Two flat arms, one on each side, carry the hand grip of a heat press and turn its toggle; 600 a year. Sizes are from the ram pin's axis with the handle up. The arm turns freely on that 12 mm pin and must drive a second pin, whose 10 mm end is pressed into it, 20.8 mm behind and 12 mm above. The grip's M6 screw is 208 mm in front and 38.5 mm above. The handle swings down 62°. When it is up, the arm passes under a sheet edge 24 mm in front and 40 mm above; when it is down, the ram pin has sunk 24 mm, and the arm passes over another edge 22 mm in front of the pin and 41 mm below it. The slot in the hood is 11.5 mm wide. Operators may pull 400 N, shared by both arms.

A straight arm of useful width fails at the lower sheet edge: with the handle down its centreline passes 8 mm from that edge, and a 22 mm wide arm needs 11. So the arm is cranked. It rises to an elbow 72 mm in front and 67 mm above, then runs out to the grip. That clears the lower edge by about 20 mm and the upper one by 1.9 mm.

It is laser cut from 6 mm S235, which leaves room on both sides in the slot. At the ram pin the arm is 24 mm wide with a 12 mm hole. There 200 N at 211 mm makes 42 N·m, or 84 MPa, so ordinary mild steel will do.

Both pin holes are laser cut undersize, then drilled and reamed in one jig, because their spacing drives the toggle and one is a press fit. The edges are tumbled for the hand's sake, then the arm is powder coated with both pin holes plugged: a coat of about 0.07 mm on the wall would use up the ram pin's 0.05 mm of play and spoil the press fit.

The model, in CadQuery:

```python
"""Handle arm. A bell crank on the ram pin and the knee pin."""

from math import atan2, cos, degrees, hypot, radians, sin
import cadquery as cq

LINK = 24
LINK_W = 24
PIN_D = 12
OPEN = 60
KNEE = (LINK * sin(radians(OPEN)), LINK * cos(radians(OPEN)))
HANDLE_T = 6
HANDLE_W = 22
ELBOW = (-72, 67)
HAND = (-208, 38.5)
KNEE_EYE = 10


def bar(a, b, width):
    dx, dy = b[0] - a[0], b[1] - a[1]
    return (
        cq.Workplane("XY")
        .pushPoints([((a[0] + b[0]) / 2, (a[1] + b[1]) / 2)])
        .slot2D(hypot(dx, dy) + width, width, degrees(atan2(dy, dx)))
        .extrude(HANDLE_T)
    )


result = (
    bar((0, 0), KNEE, LINK_W)
    .union(bar((0, 0), ELBOW, HANDLE_W))
    .union(bar(ELBOW, HAND, HANDLE_W))
    .faces(">Z")
    .workplane(origin=(0, 0, 0))
    .pushPoints([(0, 0)])
    .hole(PIN_D)
    .pushPoints([KNEE])
    .hole(KNEE_EYE)
    .pushPoints([HAND])
    .hole(6.6)
)
```
